Each drive wheel of a delivery robot sits on an arm that swings a few degrees on a fixed block. This part is the axis of that swing.

- The block has two legs, with inner faces 14.6 mm and outer faces 25 mm either side of the arm's middle. Each leg has a reamed 12 mm bore.
- Between the legs, the arm turns on two bronze bushes of 12 mm bore.
- Worst load: 400 N across the axis, and a tilting moment of 43 N m, because the wheel stands out to one side.
- It goes in from the wheel's side, must not work loose, and must come out again with hand tools.
- 10 mm is free beyond each leg.
- Indoor floors, with some dust and damp.
- 80 a year.

The moment decides the diameter. Leg centres are 39.6 mm apart, so 43 N m puts 1,086 N on each leg. With the full lever to the middle that bends the pin by 21.5 N m, and the 400 N adds 4. On 11.96 mm this gives about 152 MPa, which C45 bears without hardening.

The pin is 0.04 under 12, so it slides into the reamed bores by hand. An 18 x 3 mm head stops it at the wheel's side. At the other end a 9 mm groove, 1.15 wide, takes a standard E-clip. It starts 50.2 mm from the head, which leaves 0.2 over the 50 mm block. The groove lies outside the legs, so its smaller section carries no bending. The shank runs 5 mm past the block, and its end has a 1 mm chamfer to find the second leg.

Head, shank and groove are turned from one bar against the tailstock, then parted off. The surface is blackened.

CAD program (CadQuery, mm):

```python
"""Pivot pin. z = 0 is the head's underside, on the outer face of the leg at the wheel's side; the arm's middle is at z = 25."""

import cadquery as cq

LEAD_IN = 0.5  # chamfer of the head's outer rim

PIVOT_D = 12
CLEVIS_X = 25
PIN_D, PIN_GROOVE, PIN_HEAD = PIVOT_D - 0.04, (9, 2 * CLEVIS_X + 0.2, 1.15), (18, 3)  # groove for DIN 6799 9
PIN_L = 2 * CLEVIS_X + 5

pin = (
    cq.Workplane("XY", origin=(0, 0, -PIN_HEAD[1]))
    .circle(PIN_HEAD[0] / 2)
    .extrude(PIN_HEAD[1])
    .faces("<Z").edges().chamfer(LEAD_IN)
    .faces(">Z").workplane()
    .circle(PIN_D / 2)
    .extrude(PIN_L)
    .faces(">Z").edges().chamfer(1)
)
d, z, w = PIN_GROOVE
pin = pin.cut(cq.Workplane("XY", origin=(0, 0, z)).circle(PIVOT_D / 2).circle(d / 2).extrude(w))

result = pin
```
